- Top member of a door leaf: the leaf is driven, stopped and locked through it. 400 a year, left and right.
- Datum: hinge axis, top face; u toward the free edge, v rearward.
- Hinge pin 6 mm at (0, 0); it must not turn in the leaf.
- Skin's inside at v = −40, curving at 52 mm radius about (43, 12). Inner sheet's rear face at v = −19; free edge at u = 217.
- From below: inner sheet at (58, −31.5) and (188, −31.5), pin block with M4 threads at (30, −30) and (19, −28).
- Drive link: M5 joint at (73, −8), up to 60 N.
- Spring bolt, 10 mm square, at (188, −4), reaching 6 mm down. Its bevel starts 1 mm below the top face, and the closing leaf must lift it.
- Fixed stop at (188, 7); factor-1 inductive switch above (158, 2), which senses 3 mm on aluminium and steel alike.
- Pulling a locked leaf: 230 N on the bolt.
- Room: 1.5 mm above, to the switch.

All these points lie in one plane, so a flat 8 mm aluminium plate, cut to outline, joins them. Aluminium also works the inductive switch.

Two ears reach rearward. One has an M5 thread for the link. The other, 53 mm wide, has a 13 × 11.5 mm slot for the bolt; its rear edge meets the stop, and its top covers the switch.

A square edge would hit the bolt's flat, since the bevel starts 1 mm down. A 30° ramp, 2.5 mm deep, brings the ear's edge below that point, and the bolt rides up. Behind the slot 5.25 mm remain. Even if that bar were only 3 mm thick throughout, 230 N over 13 mm gives about 27 MPa.

An M3 set screw from behind holds the pin. Ramps and countersinks are on both faces, so the rib turned over serves the other leaf.

CAD program (FreeCAD, mm):

```python
"""Top rib. From the brief's datum, x = 218 - u and y = v - 197; the underside is at z = 0 and the top face at z = 8."""

import math
import FreeCAD as App
import Part
from FreeCAD import Vector

WIDTH = 460
DEPTH = 480
FRONT_R = 55
SIDE, END = WIDTH / 2, DEPTH / 2
WALL = 3
CORNER = (SIDE - FRONT_R, FRONT_R - END)
CLEAR = {3: 3.4, 4: 4.5, 5: 5.5, 6: 6.6, 8: 9}
LEAD_IN = 0.4
HINGE = (218, -197)
DOOR_GAP = 2
DOOR_WRAP = 85
DOOR_INNER = -216
RIB_T = 8
PIN_D = 6
BOSS_R = 7
BLOCK_SCREWS = ((188, -227), (199, -225))
SINK_D = 9
RIB_SCREW_X = (30, 160)
RIB_HOLE_Y = -228.5
LINK_EAR, EAR_R, LATCH_EAR = (145, -205), 9, (17, 70, -190)
BOLT_AT = (30, -201)
BOLT_SLOT = (13, 11.5)
STRIKE_DEPTH, STRIKE_ANGLE, STRIKE_R = 2.5, 30, 1  # the ramp that leads the bolt onto the ear; its ends run out round this radius


def polar(at, radius, angle):
    return at[0] + radius * math.cos(math.radians(angle)), at[1] + radius * math.sin(math.radians(angle))


def line(a, b):
    return Part.LineSegment(Vector(*a), Vector(*b)).toShape()


def arc(at, radius, start, sweep, z=0):
    points = [Vector(*polar(at, radius, start + sweep * t), z) for t in (0, 0.5, 1)]
    return Part.Arc(*points).toShape()


def uprights(shape, points):
    """The upright edges of the rib's full height at these points."""
    middles = [Vector(x, y, RIB_T / 2) for x, y in points]
    return [e for e in shape.Edges if any(e.CenterOfMass.distanceToPoint(m) < 0.01 for m in middles)]


def slot(at, length, radius, z):
    """The outline of a slot along x, with this length between its centres."""
    x, y = at
    left, right = x - length / 2, x + length / 2
    return Part.Wire([
        line((left, y - radius, z), (right, y - radius, z)),
        arc((right, y), radius, -90, 180, z),
        line((right, y + radius, z), (left, y + radius, z)),
        arc((left, y), radius, 90, 180, z),
    ])


def mouths(part, *diameters):
    """The round edges of these diameters."""
    return [e for e in part.Edges if isinstance(e.Curve, Part.Circle) and e.isClosed() and any(abs(2 * e.Curve.Radius - d) < 0.001 for d in diameters)]


DOOR_EDGE = DOOR_GAP / 2


def rib_outline(radius=FRONT_R - WALL):
    """The leaf's section out to the given corner radius, with the boss round the hinge pin."""
    neck, wrap = HINGE[0] - BOSS_R, polar(CORNER, radius, DOOR_WRAP - 90)
    corners = [(neck, HINGE[1]), (neck, DOOR_INNER), (DOOR_EDGE, DOOR_INNER), (DOOR_EDGE, CORNER[1] - radius), polar(CORNER, radius, -90)]
    edges = [line(a, b) for a, b in zip(corners, corners[1:])]
    edges += [
        arc(CORNER, radius, -90, DOOR_WRAP),
        line(wrap, (HINGE[0], HINGE[1] + BOSS_R)),
        arc(HINGE, BOSS_R, 90, 90),
    ]
    return Part.Face(Part.Wire(edges))


RIB_SCREWS = [(x, RIB_HOLE_Y) for x in RIB_SCREW_X]
PIN_HOLE = PIN_D + 0.1


def rib_blank():
    up = Vector(0, 0, RIB_T)
    (x, y), (inner, outer, rear) = LINK_EAR, LATCH_EAR
    foot = DOOR_INNER - 1

    link_ear = Part.Face(Part.Wire([
        line((x - EAR_R, foot), (x + EAR_R, foot)),
        line((x + EAR_R, foot), (x + EAR_R, y)),
        arc(LINK_EAR, EAR_R, 0, 180),
        line((x - EAR_R, y), (x - EAR_R, foot)),
    ])).extrude(up)

    latch_ear = Part.makeBox(outer - inner, rear - foot, RIB_T, Vector(inner, foot, 0))
    latch_ear = latch_ear.makeFillet(4, uprights(latch_ear, [(inner, rear), (outer, rear)]))

    blank = rib_outline().extrude(up).fuse([link_ear, latch_ear]).removeSplitter()
    roots = [(HINGE[0] - BOSS_R, DOOR_INNER)]
    roots += [(u, DOOR_INNER) for u in (x - EAR_R, x + EAR_R, inner, outer)]
    blank = blank.makeFillet(4.5, uprights(blank, roots))

    length, width = BOLT_SLOT
    left, front = BOLT_AT[0] - length / 2, BOLT_AT[1] - width / 2
    bolt = Part.makeBox(length, width, RIB_T, Vector(left, front, 0))
    bolt = bolt.makeFillet(1, uprights(bolt, [(u, v) for u in (left, left + length) for v in (front, front + width)]))
    return blank.cut(bolt)


def make_top_rib():
    """With a set screw that holds the hinge pin, and ears for the link and the bolt"""
    rib = rib_blank()
    for d, points in ((PIN_HOLE, [HINGE]), (4, RIB_SCREWS), (5, [LINK_EAR])):
        for at in points:
            rib = rib.cut(Part.makeCylinder(d / 2, RIB_T, Vector(*at, 0)))
    rib = rib.makeChamfer(LEAD_IN, mouths(rib, PIN_HOLE))

    for at in BLOCK_SCREWS:
        rib = rib.cut(Part.makeCylinder(CLEAR[4] / 2, RIB_T, Vector(*at, 0)))
        for z, inward in ((RIB_T, -1), (0, 1)):
            rib = rib.cut(Part.makeCone(SINK_D / 2, 0, SINK_D / 2, Vector(*at, z), Vector(0, 0, inward)))

    rib = rib.cut(Part.makeCylinder(3 / 2, BOSS_R + 1, Vector(*HINGE, RIB_T / 2), Vector(0, 1, 0)))

    # a strike ramp on each face, as the left leaf's rib is turned over
    at = (BOLT_AT[0], LATCH_EAR[2] + STRIKE_R)
    run = STRIKE_DEPTH / math.tan(math.radians(STRIKE_ANGLE))
    strike = Part.makeLoft([
        slot(at, BOLT_SLOT[0], STRIKE_R, RIB_T - STRIKE_DEPTH),
        slot(at, BOLT_SLOT[0], STRIKE_R + run, RIB_T),
    ], True, True)
    rib = rib.cut(strike)
    rib = rib.cut(strike.mirror(Vector(0, 0, RIB_T / 2), Vector(0, 0, 1)))
    return rib


result = make_top_rib()
Part.show(result)
```
